Top of a drone motor's rotor: it joins the magnet ring, the shaft and the propeller. Heights are from the motor's mounting face.

- Steel ring: 42.4 mm bore, 44.4 mm outside, top edge at 18 mm.
- 24 magnets, 4.4 mm wide and 0.9 mm thick, are glued inside the ring at equal spacing, with their tops at 15.5 mm. They need placing.
- Shaft: 3.99 mm, with a 6 mm collar whose top is at 19.7 mm.
- Fixed parts inside: stator 40 mm across up to 15.5 mm, windings up to 17.3 mm, and a central post up to 18 mm.
- Propeller hub: seats at 24 mm, with two M2.5 screws on a 15 mm circle reaching 5 mm in.
- 0.75 N m, 23 N thrust, 6,000 rpm.
- The windings need cooling air.
- Outdoors; 800 a year.

At 6,000 rpm concentricity matters most. The spigot for the ring and the hole for the shaft are therefore turned in one chucking, from light 6061-T6.

The 42.36 mm spigot enters the ring by 3.7 mm with a thin glue gap. Its rim has 24 pockets, 4.55 mm wide, which set each magnet's place and height without a jig. A 40.7 mm bore clears the stator by 0.35 mm a side.

The shaft is pressed into a 3.97 mm hole until its collar seats in a shallow recess. The underside is at 18.5 mm, above the post and windings. This leaves 5.5 mm of metal under the propeller, so 5 mm of screw holds fully and does not come through. Drive torque puts 50 N on each screw. Four threaded holes let the hub sit in either of two directions.

Five slotted spokes join the crown to the rim, and the windows between them pass the cooling air.

The part in CadQuery (millimetres):

```python
"""Motor bell."""

import cadquery as cq

BREAK = 0.3  # edge break and lead-in chamfer
MOTOR_D = 44.4
MOTOR_H = 24
POST_H = 18
GLUE_GAP = 0.04
STATOR_Z = 7.5
STATOR_H = 8
RING_BORE, RING_Z, RING_H = 42.4, 6, 12
POLES = 24
MAGNET_ARC = 12
SPIGOT_L, SPIGOT_BORE, BELL_UNDER = 3.7, 40.7, 18.5
POCKET_W = 4.55  # a pocket in the spigot's rim places each magnet
RIM_TOP, RIM_BORE, CROWN_Z, PROP_SEAT_D = 20.8, 39, 22, 21
SPOKES, SPOKE_W, SPOKE_SLOT_W, SPOKE_R = 5, 5.8, 2.2, (11.5, 19.5)
VENT_R = 1.6
SHAFT_D = 3.99
SHAFT_PRESS = 0.02
PROP_PCD = 15
SHAFT_COLLAR, COLLAR_SEAT_D = (6, 1), 7  # the bell is pressed down to this collar
WAVE_GAP = 0.7
SHAFT_COLLAR_Z = (POST_H + WAVE_GAP, POST_H + WAVE_GAP + SHAFT_COLLAR[1])


def vents(count, radii, spoke, first):
    """Windows between radial spokes; the first spoke lies at the given angle."""
    spokes = (
        cq.Workplane("XY")
        .polarArray(radii[1], first, 360, count)
        .box(2 * radii[1], spoke, MOTOR_H, centered=(True, True, False))
    )
    return (
        cq.Workplane("XY")
        .circle(radii[1])
        .circle(radii[0])
        .extrude(MOTOR_H)
        .cut(spokes)
        .edges("|Z")
        .filter(lambda e: abs(e.Center().y) > 1e-6)
        .fillet(VENT_R)
    )


def bell_profile():
    """Corners (radius, z) from the spigot over the rim and the spokes to the propeller's seat."""
    spigot, top = (RING_BORE - GLUE_GAP) / 2, RING_Z + RING_H
    return [(spigot - BREAK, top - SPIGOT_L), (spigot, top - SPIGOT_L + BREAK), (spigot, top), (MOTOR_D / 2, top), (MOTOR_D / 2, RIM_TOP - 0.8),
            (MOTOR_D / 2 - 0.8, RIM_TOP), (RIM_BORE / 2, RIM_TOP), (PROP_SEAT_D / 2 + 1, CROWN_Z), (PROP_SEAT_D / 2, MOTOR_H)]


def bell_vents():
    """Five windows, and a slot along each spoke."""
    slots = (
        cq.Workplane("XY")
        .polarArray(sum(SPOKE_R) / 2, 90, 360, SPOKES)
        .slot2D(SPOKE_R[1] - SPOKE_R[0], SPOKE_SLOT_W)
        .extrude(MOTOR_H)
    )
    return vents(SPOKES, SPOKE_R, SPOKE_W, 90).union(slots)


def pocket_angles():
    return [MAGNET_ARC / 2 + k * 360 / POLES for k in range(POLES)]


def bell_bore():
    """Corners (radius, z) from the spigot's end over the recess and the collar's seat into the shaft's hole."""
    lip, bore, seat = RING_Z + RING_H - SPIGOT_L, (SHAFT_D - SHAFT_PRESS) / 2, SHAFT_COLLAR_Z[1]
    return [(SPIGOT_BORE / 2, lip), (SPIGOT_BORE / 2, BELL_UNDER), (COLLAR_SEAT_D / 2, BELL_UNDER), (COLLAR_SEAT_D / 2, seat), (bore + BREAK, seat), (bore, seat + BREAK), (bore, MOTOR_H)]


def hub_holes():
    return [(0, -PROP_PCD / 2), (0, PROP_PCD / 2)]


def bell_holes():
    return hub_holes() + [(y, x) for x, y in hub_holes()]


pockets = (
    cq.Workplane("XY", origin=(0, 0, STATOR_Z + STATOR_H))
    .polarArray(RING_BORE / 2, pocket_angles()[0], 360, POLES)
    .rect(POCKET_W, POCKET_W)
    .extrude(-SPIGOT_L)
)
holes = cq.Workplane("XY").pushPoints(bell_holes()).circle(2.5 / 2).extrude(MOTOR_H)

bell = (
    cq.Workplane("XZ")
    .polyline([*bell_profile(), *reversed(bell_bore())])
    .close()
    .revolve(360, (0, 0), (0, 1))
    .cut(pockets)
    .cut(bell_vents())
    .cut(holes)
)

result = bell
```
